- In a chiller, this carries a finned heat sink and leads two fans' air through its fins to the rear. Datum: middle of the case's lower front edge; x right, y back, z up. The floor is z = 1.2.
- Sink: 192.8 x 150, centred on (92, 175), top face z = 86, fins down to z = 2, M4 threads at ±80, ±70.5 from its centre. Its top stays open over ±85 x ±57. Wires leave front and rear within ±72 and need 10 mm clear beyond.
- Fans: bore 76, at x = 47 and 137, z = 44, against a sheet ending at y = 68; M4 at ±35.75.
- Floor fixings: x = -16 and 200, y = 84 and 266. A tray reaches x = -9.5 between y = 100 and 250.
- Rear panel: inner face y = 298.8; its foot starts at y = 282.
- Shelf posts: (5, 82), (178, 82), (5, 272), (145, 272).
- Thermostat: a hexagon 10 across flats, 6 high, on the sink's top face at (38, 107).
- Load 70 N. 2,000 a year.

Air takes the easiest way, so the walls must stand close to the fins. I fold a hood from 1.2 mm galvanised steel: a deck, a front wall and two sides. Inside it is 197.6 mm wide, which leaves 2.4 mm beside the sink.

The sink hangs under the deck on four screws. The window is a cross: 184 x 116 mm for the sink's working face, and 148 x 140 mm so that the cut edge stands 13 mm beyond the wires' exit.

Feet turn outward onto the floor. The left foot is split, y = 71 to 98 and 252 to 280, to let the tray in between; there the wall itself runs down to 0.5 mm above the floor. The feet are bent first, then the walls.

The front wall has two 76 mm bores, with clinch nuts above and studs below for the fans. The deck takes the shelf's standoffs. A 14 mm hole, which runs into the window's front edge, clears the thermostat. Small holes of 4.8 mm hold cable mounts. The rear edge stops 0.5 mm short of the panel.

The model, in build123d:

```python
"""Duct."""

from build123d import *

WIDTH, DEPTH, HEIGHT = 430, 300, 176
T, BEND_R = 1.2, 1.2  # sheet and inside radius
SETBACK = 1.5 * T + BEND_R  # from an outside corner to the end of its relief
ROOF = HEIGHT - T
SILL = 18
RELIEF, SEAM, CLINCH_EDGE = 6, 0.5, 7  # beside a flange; between sheets that shut air off; from a clinch nut to an edge
M4_CLEAR = 4.5
M4_WIDE = 5
CLINCH_D, STANDOFF_D = {3: 4.2, 4: 5.4}, {3: 4.2, 4: 7.1}  # holes for self-clinching nuts and standoffs by thread
PANEL_X = -64
TANK_X = -164
TANK_SIDES = (-31, 50)
TANK_Z = (9, 166)
STRAP_Y = 105
STRAP_FOOT = 15.5
STRAP_GROOVE = 1.5
TRAY_BAY_Y = (100, 250)
CORE_X, CORE_Y, CORE_Z = 92, 175, 86  # middle of the sink's top face
MODULE_T = 4
MODULE_PITCH = 54
MODULE_ROWS = 46
PLATE_T = 11.5
LID_T = 1.5
STAT_HOLE = 14
PLATE_Z = CORE_Z + MODULE_T
MODULES = [(i * MODULE_PITCH, j * MODULE_ROWS / 2) for j in (-1, 1) for i in (-1, 0, 1)]
SINK_MOUNTS = [(x, y) for y in (-70.5, 70.5) for x in (-80, 80)]
SINK_STAT, PLATE_STAT = (-MODULE_PITCH, -68), MODULES[1]  # from the sink's centre; only the first, on the sink, needs a hole here
DUCT_W, DUCT_Y, DUCT_WINDOW, DUCT_FOOT, BAFFLE_X = 200, 68, (184, 116), 16, -13
FAN_BOLTS = 71.5
FAN_BORE = 76
FAN_PITCH = 90
FAN_Z = 44
SHELF_RISE = 25
SPLASH_X = -78
BRACKET_X = (172, 210)
SHELF_Z, SPLASH_TOP = CORE_Z + SHELF_RISE, ROOF - T - BEND_R
MOUNT_HOLE = 4.8
LEAD_WINDOW = (148, 140)
DECK_Z, SENSOR_LANE_Z, ALARM_LANE_Z, SERIAL_LANE_Z, FEED_Y = CORE_Z + T, 154, 144, 164, 260
RIGHT, LEFT, BACK, FRONT, UP, DOWN = (1, 0, 0), (-1, 0, 0), (0, 1, 0), (0, -1, 0), (0, 0, 1), (0, 0, -1)
CUT, ACROSS = Mode.SUBTRACT, Rot(0, 0, 90)


def seat(way, x, y, z):
    """A place whose z axis points the given way."""
    return Plane((x, y, z), x_dir=BACK if way[0] else RIGHT, z_dir=way).location


def grid(place, dx, dy, nx=2, ny=2):
    return [place * Pos((i - (nx - 1) / 2) * dx, (j - (ny - 1) / 2) * dy) for i in range(nx) for j in range(ny)]


def lifted(places, z):
    return [place * Pos(0, 0, z) for place in places]


def behind(places, deep):
    return [place * Rot(180, 0, 0) for place in lifted(places, -deep)]


def both_sides(*spots):
    return [seat((s, 0, 0), s * WIDTH / 2, y, z) for s in (1, -1) for y, z in spots]


CORE, PLATE_AT = Pos(CORE_X, CORE_Y, CORE_Z), Pos(CORE_X, CORE_Y, PLATE_Z)
FANS = grid(seat(FRONT, CORE_X, DUCT_Y - T, FAN_Z), FAN_PITCH, 0, ny=1)
STRAP_X = (TANK_X + TANK_SIDES[0] + STRAP_GROOVE, TANK_X + TANK_SIDES[1] - STRAP_GROOVE)
THERMOSTATS = [PLATE_AT * Pos(*PLATE_STAT, PLATE_T + LID_T), CORE * Pos(*SINK_STAT)]
FOOT_SCREWS = [seat(FRONT, x, 0, 16) for x in (-190, 0, 190)]
HEAD_SCREWS = [seat(FRONT, PANEL_X, 0, SPLASH_TOP - CLINCH_EDGE), seat(FRONT, BRACKET_X[1] - CLINCH_EDGE, 0, 165)]
COVER_Y, COVER_Z = 35, (17, 166.5)
COVER_FRONT = both_sides(*[(COVER_Y, z) for z in COVER_Z])
COVER_BASE, COVER_REAR = (both_sides((DEPTH - COVER_Y, z)) for z in COVER_Z)
COVER_SHELF = [seat(RIGHT, WIDTH / 2, 162, 120.5)]
EAR_SCREWS = both_sides(*[(16, HEIGHT / 2 + z) for z in (-48, 0, 48)])
FAN_SCREWS, FAN_STUDS = ([p for at in FANS for p in grid(at * Pos(0, s * FAN_BOLTS / 2), FAN_BOLTS, 0, ny=1)] for s in (1, -1))
SINK_SCREWS = [CORE * Pos(x, y, T) for x, y in SINK_MOUNTS]
SHELF_POSTS = [Pos(x, y, CORE_Z) for x, y in ((5, 82), (178, 82), (5, 272), (145, 272))]
DUCT_STUDS = grid(Pos(CORE_X, CORE_Y), DUCT_W + DUCT_FOOT, 182)
STRAP_SCREW = Pos(STRAP_X[1] + STRAP_FOOT - CLINCH_EDGE, STRAP_Y - 5, TANK_Z[1] + T)
CLINCH_NUTS = {"Base": behind(FOOT_SCREWS + COVER_BASE, 2 * T), "Front panel": behind(COVER_FRONT + EAR_SCREWS, 2 * T),
               "Rear panel": behind(COVER_REAR, 2 * T), "Shelf": behind(HEAD_SCREWS + COVER_SHELF, 2 * T),
               "Duct": behind(FAN_SCREWS, 2 * T), "Strap post": behind([STRAP_SCREW], 2 * T)}
TIE_MOUNTS = {
    "Duct": {"string 1": Pos(55, 77, DECK_Z), "string 2": Pos(183, 94, DECK_Z),
             **{f"feed {k}": Pos(x, FEED_Y, DECK_Z) for k, x in enumerate((183, 130, 50, 5), 1)},
             "stat 1": Pos(66, 89, DECK_Z), "stat 2": Pos(3, 93, DECK_Z), "probe 1": Pos(12, 288, DECK_Z),
             "pump": seat(LEFT, CORE_X - DUCT_W / 2, 95, 66)},
    "Air baffle": {"fan 1": seat(FRONT, 45, DUCT_Y - T, 97), "fan 2": seat(FRONT, 45 + FAN_PITCH, DUCT_Y - T, 97),
                   "riser": seat(LEFT, BAFFLE_X, 50, 88) * ACROSS},
    "Shelf": {**{f"mains {k}": Pos(x, y, SHELF_Z + T) * ACROSS for k, (x, y) in enumerate(((198, 203), (181, 106)), 1)},
              "mains 3": Pos(154, 254, SHELF_Z + T), "24 V": Pos(55, 268, SHELF_Z + T),
              **{name: seat(LEFT, SPLASH_X, y, 124) * ACROSS for name, y in (("probe 2", 270), ("panel", 62))},
              **{name: seat(LEFT, SPLASH_X, y, SENSOR_LANE_Z) for name, y in (("probe 3", 248), ("sensors 1", 165), ("sensors 2", 102))},
              **{f"alarm {k}": seat(RIGHT, SPLASH_X + T, y, ALARM_LANE_Z) for k, y in enumerate((224, 180), 1)},
              **{f"serial {k}": seat(RIGHT, SPLASH_X + T, y, SERIAL_LANE_Z) for k, y in enumerate((238, 150), 1)}}}
CLIPS = grid(seat(RIGHT, CORE_X + DUCT_W / 2, CORE_Y, 66), 80, 0, ny=1)  # on flush studs, as the fins stand close behind this wall


def block(xs, ys, zs, mode=Mode.ADD):
    with Locations((min(xs), min(ys), min(zs))):
        Box(*(max(v) - min(v) for v in (xs, ys, zs)), align=Align.MIN, mode=mode)


def rod(d, z0, z1, at=(Pos(),), mode=Mode.ADD):
    with Locations(*lifted(at, (z0 + z1) / 2)):
        Cylinder(d / 2, z1 - z0, mode=mode)


def pad(size, z0, z1, at=(Pos(),), r=0, grow=0, taper=0, mode=Mode.ADD):
    """A rectangle with corners of radius r, extruded from z0 to z1."""
    with BuildSketch(*lifted(at, z0)) as sketch:
        w, h = size[0] + grow, size[1] + grow
        RectangleRounded(w, h, r) if r else Rectangle(w, h)
    extrude(sketch.sketch, z1 - z0, taper=taper, mode=mode)


def flange(start, end, back, rise, height, t=T):
    """A right-angle bend and its leg. start to end is the outside corner; the parent sheet lies toward back."""
    start, end, back, rise = (Vector(v) for v in (start, end, back, rise))
    with BuildSketch(Plane(start, x_dir=back, z_dir=back.cross(rise))) as section:
        root = 1.5 * t + BEND_R
        Polygon((0, 0), (root, 0), (root, t), (t, t), (t, height), (0, height), align=None)
        fillet(section.vertices().sort_by_distance((t, t))[0], BEND_R)
        fillet(section.vertices().sort_by_distance((0, 0))[0], BEND_R + t)
    extrude(section.sketch, (end - start).length, dir=(end - start).normalized())


def pierce(places, d):
    rod(d, -4, 4, places, CUT)


left, right, top = CORE_X - DUCT_W / 2, CORE_X + DUCT_W / 2, CORE_Z + T
y0, y1, sill = DUCT_Y + SETBACK, DEPTH - T - SEAM, DEPTH - SILL - 2
bay = (TRAY_BAY_Y[0] - 2, TRAY_BAY_Y[1] + 2)
with BuildPart() as duct:
    block((left + SETBACK, right - SETBACK), (y0, y1), (CORE_Z, top))
    flange((left + SETBACK, DUCT_Y, top), (right - SETBACK, DUCT_Y, top), BACK, DOWN, CORE_Z - 0.2)
    for s, x in ((-1, left), (1, right)):
        flange((x, y0, top), (x, y1, top), (-s, 0, 0), DOWN, CORE_Z - SETBACK)
        block((x, x - s * T), (DUCT_Y, y0), (T + SETBACK, top - RELIEF))  # shuts the corner against the fans' sheet, which ends at y = 68
        for foot in ([(y0, sill)] if s > 0 else [(y0, bay[0]), (bay[1], sill)]):
            flange(*[(x - s * T, y, T) for y in foot], UP, (s, 0, 0), DUCT_FOOT)
    block((left, left + T), (bay[0] + RELIEF, bay[1] - RELIEF), (T + SEAM, T + SETBACK))
    for window in (DUCT_WINDOW, LEAD_WINDOW):
        pad(window, 0, T, [CORE], mode=CUT)
    pierce(FANS, FAN_BORE)
    pierce(CLINCH_NUTS["Duct"], CLINCH_D[4])
    pierce(FAN_STUDS + CLIPS, 4)
    pierce(TIE_MOUNTS["Duct"].values(), MOUNT_HOLE)
    pierce(SINK_SCREWS, M4_CLEAR)
    pierce(THERMOSTATS[1:], STAT_HOLE)
    pierce(DUCT_STUDS, M4_WIDE)
    pierce(SHELF_POSTS, STANDOFF_D[4])

result = duct.part
```
